- Shuts three contact rails, live line and neutral and the earth between them, into the back of a moulded outlet block, and holds them there when plugs are pushed in.
- Datum: centre of the seat that the cover rests on; z backwards, away from the plugs.
- The recess behind the seat is 61.2 x 20.2 mm, corner radius 0.5 mm.
- In each long wall of the recess are three windows, 8 mm wide, at x = -14, 0, 14, from z = 0 to 2.2.
- One tab from each rail passes through, 7.6 x 0.8 mm, long side along x, at (-10, 7), (10, 0) and (-10, -7). Each comes in at 45 degrees from one side in y and is straight only from z = 1.5: at z = 0 its middle is still 0.6 mm off its place, and its farther face 1.2 mm. The tabs are already in place when the cover goes on. Push-on terminals begin at z = 5.2.
- Worst load: 150 N backwards, from three plugs at once.
- Flame-retardant, 230 V, 40 °C room air.
- 80,000 a year, fitted by hand without tools.

The cover must go on blind over three tabs and then hold 150 N, so it is a snap-in plate: PA6 V0, 60.9 x 19.9 x 2 mm, with 0.15 mm of play a side.

Six lugs, 7 mm wide, reach 0.6 mm past the recess walls into the windows. Each takes 150 / 6 = 25 N on 7 x 0.6 = 4.2 mm2, or 6 MPa. Their leading sides slope, so the cover spreads the walls as it is pressed in. At 2 mm thick it has 0.2 mm of play in the 2.2 mm windows.

The slots are 8.6 x 1.2 mm, close round the tabs. On the face towards the rails each opens into a 45 degree funnel 1.2 mm deep, whose mouth is 3.6 mm wide, so a slightly leaning tab still finds its way. The funnel also clears the tabs' bends: at the seat they reach 1.2 mm from the slot's middle, and the mouth reaches 1.8 mm.

All of this draws in one direction. A two-plate mould parted at the outer face makes it without slides.

The model, in CadQuery:

```python
"""Outlet cover.

The origin is the centre of the outer face and z points towards the rails, against the brief's z; the face on the seat is at z = 2 here.
"""

import math

import cadquery as cq

POLES = {"line": (2, 7), "earth": (-2, 0), "neutral": (2, -7)}
DRAFT = 0.5
BAY_W = 61.2
BAY_H = 20.2
BAY_R = 0.5
COVER_T, COVER_PLAY, LUGS, LUG_W, LUG = 2, 0.15, (-14, 0, 14), 7, 0.75
FUNNEL = 1.2  # leads a tab into its slot in the cover
RAIL_T = 0.8
RAILS = [(1 if x > 0 else -1, y) for x, y in POLES.values()]  # the earth's rail is turned end for end
TAB_X = -10
TAB_ROOT_W = 7.6
TAB_STEP = 45

y = BAY_H / 2 - COVER_PLAY
outline = cq.Sketch().rect(BAY_W - 2 * COVER_PLAY, 2 * y).vertices().fillet(BAY_R)
cover = cq.Workplane("XY").placeSketch(outline).extrude(COVER_T, taper=2 * DRAFT)

for x in LUGS:  # lugs with a lead-in
    lug = (
        cq.Workplane("YZ", origin=(x, 0, 0))
        .polyline([(y - 1, 0), (y + LUG, 0), (y + LUG, 0.5), (y, COVER_T - 0.1), (y - 1, COVER_T - 0.1)])
        .close()
        .extrude(LUG_W / 2, both=True)
    )
    cover = cover.union(lug).union(lug.mirror("XZ"))

slot_w, slot_h = TAB_ROOT_W + 1, RAIL_T + 0.4
spread = 2 * FUNNEL * math.tan(math.radians(TAB_STEP))
for turn, rail_y in RAILS:
    slot = cq.Workplane("XY", origin=(turn * TAB_X, rail_y, COVER_T - FUNNEL)).rect(slot_w, slot_h)
    funnel = slot.workplane(offset=FUNNEL).rect(slot_w + spread, slot_h + spread).loft()
    through = (
        cq.Workplane("XY", origin=(turn * TAB_X, rail_y, COVER_T - FUNNEL))
        .rect(slot_w, slot_h)
        .extrude(-COVER_T)
    )
    cover = cover.cut(funnel).cut(through)

result = cover
```
